A lid's locking tongue is milled from PP, and a steel bolt would chew up a bare hole in it. Design the part that receives the bolt.

Datum is the bolt's axis at the tongue's back face. The bolt is 5.84 mm in diameter and enters 4.5 mm deep. Because the lid's seal gives, it may arrive up to 1 mm off the axis in any direction. The tongue is 7.5 mm thick. A ramp on its back begins 6.8 mm below the axis and must stay whole. In an emergency, a pin of 2 mm comes through the tongue from the front, along the axis, and pushes the bolt out, so that way has to stay open.

The lid's drive can pull against the bolt with 120 N, upwards. Splashes of developer and dilute acid are normal, and the part must never fall out when the lid is open. Quantity: 50 a year.

The part is a plain bush, turned from 316 for the splashes and pressed into the tongue. It is open at both ends, so the release pin can pass.

The bore is 8.5 mm, which leaves 1.33 mm round the bolt for the 1 mm it may stand off. Outside it is 11.2 mm over the knurl, for a hole of 11 mm; the 0.2 mm of interference and the knurl hold it in the plastic. That leaves a steel wall of 1.35 mm, and 1.2 mm of PP between bush and ramp.

At 6 mm long it takes the bolt's whole 4.5 mm, and leaves 1.5 mm of tongue in front. It spreads the load over the 5 mm behind its taper: 120 / (11.2 × 5) = 2.1 MPa on the PP, against 4.6 MPa under the bare bolt. The leading end tapers over 1 mm to 10.6 mm, so it starts straight.

The model, in OpenSCAD:

```openscad
// Catch.

$fn = 96;

catch_d = 11;
catch_press = 0.2;
catch_bore = 8.5;
catch_l = 6;

r = (catch_d + catch_press) / 2;
bore = catch_bore / 2;

rotate_extrude()
    polygon([
        [bore, -catch_l],
        [r - 0.3, -catch_l],
        [r, 1 - catch_l],
        [r, 0],
        [bore, 0]
    ]);
```
